Every contact block in our welding fixtures sits on a spacer, so that its height can be corrected to real sheets by changing the spacer. Design the standard one; special thicknesses will follow the same outline.

The blocks stand on a foot of 50 x 20 mm, except for four hook-shaped ones with a longer foot. Two M8 screws pass through the spacer, 15 mm either side of the centre. Under some blocks an 8 mm dowel also passes through the centre, and under others a sensor's 4 mm lead. You may take 3 to 8 mm of height. Corrections will go both up and down, by up to 2 mm. A clamp presses on the block with at most 1.6 kN, which a hook takes at its tip, 61 mm out from the spacer. There are 26 in a cell, 1,560 a year.

Because corrections go both ways, the standard spacer needs some thickness to give away. At 5 mm, a block can come down by 2 mm and still stand on a 3 mm plate that is easy to handle.

The outline repeats the usual foot, 50 x 20 mm, so most blocks are supported right to their edges. Three 9 mm holes at 15 mm pitch serve every place: the outer two pass the M8 screws, and the middle one clears the dowel or the sensor's lead. One piece therefore fits under all blocks, and it has no wrong way round.

Pressure is no concern. Most of it comes from the two M8 screws: in class 12.9 they pull with up to 30 kN each, and 60 kN on some 800 mm² is 75 MPa. A clamp's 1,600 N add 2 MPa when they press straight down, and some 14 MPa at one end of the spacer when a hook pries with them. That stays under 100 MPa, and plain S235, which yields at 235 MPa, is enough. Laser cutting makes the special thicknesses from the same outline without a tool. Tumbling takes off the burrs, which would otherwise tilt the block, and blackening adds almost no thickness.

CAD program (CadQuery, mm):

```python
"""Shim."""

import cadquery as cq

SHIM_T = 5
BLOCK_W = 20
SHIM = (3, 15)


def make_shim(holes, pitch):
    return (
        cq.Workplane("XY")
        .box((holes - 1) * pitch + 20, BLOCK_W, SHIM_T, centered=(True, True, False))
        .edges("|Z")
        .fillet(1)
        .faces(">Z")
        .workplane(origin=(0, 0, SHIM_T))
        .rarray(pitch, 1, holes, 1)
        .hole(9)
    )


result = make_shim(*SHIM)
```
